Upper shell of a slide-in drone battery that weighs 1.0 kg and is handled daily by rental customers. Heights are from the pack's underside, lengths from its plug end.

1. The lower shell is 88 x 180 mm and ends at height 6. A lip, 85.1 x 177.1 mm outside, stands 2.5 mm above that seam, but is cut away for 32.6 mm at the plug. The lap between lip and cover is sealed with silicone.
2. Four 2.2 x 9.5 tapping screws come up from below at 35 mm either side of the middle, 7 and 173 mm along. Their heads seat at height 3.5.
3. The cell block reaches from 41 mm on one side to 38 on the other, from 13 to 163 mm along, and up to height 41.7. A 1.5 mm foam pad holds it down.
4. The plug is 28 mm wide, reaches height 8, and grips the end wall in a 1.3 mm groove.
5. A keypad on the far end needs its lead through at height 17.
6. A second pack lies beside it at 90 mm centres.

Rain runs over it. 300 a year.

Three hundred covers a year do not pay for a mould of this size, so the cover is printed in PA12 powder. The plug's groove sets the wall at 1.3 mm, which also fits round the lip with 0.15 mm to spare. Rain then runs down past the lap. So narrow a gap would still draw water up over the 2.5 mm lip, so the silicone must fill it all the way round. At the plug, where the lip is cut away, the silicone must run on through the plug's groove.

The cover is 88 mm wide, which leaves 2 mm between packs. Its upper sides and ends slope inward over the cells' shoulders. The roof is at 44 mm, so its inner face leaves 1.0 mm above the cells and squeezes the 1.5 mm pad.

Four 6 mm columns take the screws over 7 mm of thread. A thin rib ties each column to the side wall, and starts above the lip to clear it. Shallow crossed grooves on the plug end give fingers a hold; they are 0.5 mm deep and leave 0.8 mm of wall. A 3 mm hole passes the keypad's lead.

The model, in build123d:

```python
"""Battery cover."""

import math
from build123d import *

SIDES = (-1, 1)
PACK_W, PACK_L, PACK_H, PACK_WALL, PACK_SEAM, PACK_LIP = 88, 180, 44, 1.3, 6, 2.5
PACK_SCREWS = [(sx * 35, y) for sx in SIDES for y in (7, PACK_L - 7)]
KEYPAD_Z = 17
PLUG_Z = 5.5
PLUG_HALF_W = 14
ADD, CUT, KEEP = Mode.ADD, Mode.SUBTRACT, Mode.INTERSECT
PLANES = {"z": Plane.XY, "x": Plane.YZ, "y": Plane.XZ}


def both_sides(points):
    """A right half outline and its mirror image."""
    return points + [(-p[0], *p[1:]) for p in points[::-1]]


def outline(points):
    """Sketch of a polygon; a third number rounds that corner."""
    with BuildSketch() as sketch:
        with BuildLine():
            Polyline([p[:2] for p in points], close=True)
        make_face()
        for p in points:
            if len(p) > 2 and p[2]:
                fillet(sketch.vertices().sort_by_distance((p[0], p[1], 0))[0], p[2])
    return sketch.sketch


def oblong(u, v, radius=0):
    return [(u[0], v[0], radius), (u[1], v[0], radius), (u[1], v[1], radius), (u[0], v[1], radius)]


def slab(sketch, start, end, along="z", mode=ADD):
    """Extrudes a sketch along an axis. It is drawn in x, y for "z"; in y, z for "x"; in x, z for "y"."""
    way = Vector(*(float(along == a) for a in "xyz"))
    face = Pos(way * min(start, end)) * (PLANES[along] * (outline(sketch) if isinstance(sketch, list) else sketch))
    add(extrude(face, abs(end - start), dir=way, mode=Mode.PRIVATE), mode=mode)


def block(x, y, z, mode=ADD, radius=0):
    slab(oblong(sorted(x), sorted(y), radius), *z, mode=mode)


def rod(d, start, end, at=((0, 0),), along="z", mode=ADD):
    """Round bosses, or with CUT holes, along an axis."""
    middle = (start + end) / 2
    with Locations([{"z": (u, v, middle), "x": (middle, u, v), "y": (u, middle, v)}[along] for u, v in at]):
        Cylinder(d / 2, abs(end - start), rotation={"z": (0, 0, 0), "x": (0, 90, 0), "y": (90, 0, 0)}[along], mode=mode)


def hole(d, start, end, at=((0, 0),), along="z"):
    rod(d, start, end, at, along, CUT)


def about(half):
    return -half, half


def pack_body(inset):
    half, high, slope = PACK_W / 2 - inset, PACK_H - inset, inset * 0.4
    with BuildPart() as body:
        block(about(half), (inset, PACK_L - inset), (inset, high), radius=3 - inset)
        slab(both_sides([(half + 1, 0), (half + 1, 26.5 - slope), (half - 10 + slope, high)]), 0, PACK_L, "y", KEEP)
        slab([(inset - 1, 0), (PACK_L - inset + 1, 0), (PACK_L - inset + 1, 27 - slope), (PACK_L - 14 - slope, high), (14 + slope, high), (inset - 1, 27 - slope)],
             -PACK_W, PACK_W, "x", KEEP)
    return body.part


with BuildPart() as cover:
    add(pack_body(0))
    add(pack_body(PACK_WALL), mode=CUT)
    block(about(PACK_W), (0, PACK_L), (0, PACK_SEAM), CUT)
    for x, y in PACK_SCREWS:
        block((x, math.copysign(PACK_W / 2 - 1, x)), (y - 0.8, y + 0.8), (PACK_SEAM + PACK_LIP + 0.3, PACK_SEAM + 10))
    rod(6, PACK_SEAM, PACK_SEAM + 10, PACK_SCREWS)
    hole(1.8, PACK_SEAM, PACK_SEAM + 10, PACK_SCREWS)
    block(about(PLUG_HALF_W + 0.2), (0, PACK_WALL), (PACK_SEAM, PLUG_Z + 2.7), CUT)
    with Locations([(x, 0) for x in range(-36, 37, 4)]):
        block(about(0.8), (0, 0.5), (13, 27), CUT)
    with Locations([(0, 0, z) for z in range(13, 27, 4)]):
        block(about(36.8), (0, 0.5), (0, 1.6), CUT)
    hole(3, PACK_L - PACK_WALL, PACK_L, [(0, KEYPAD_Z)], "y")

result = cover.part
```
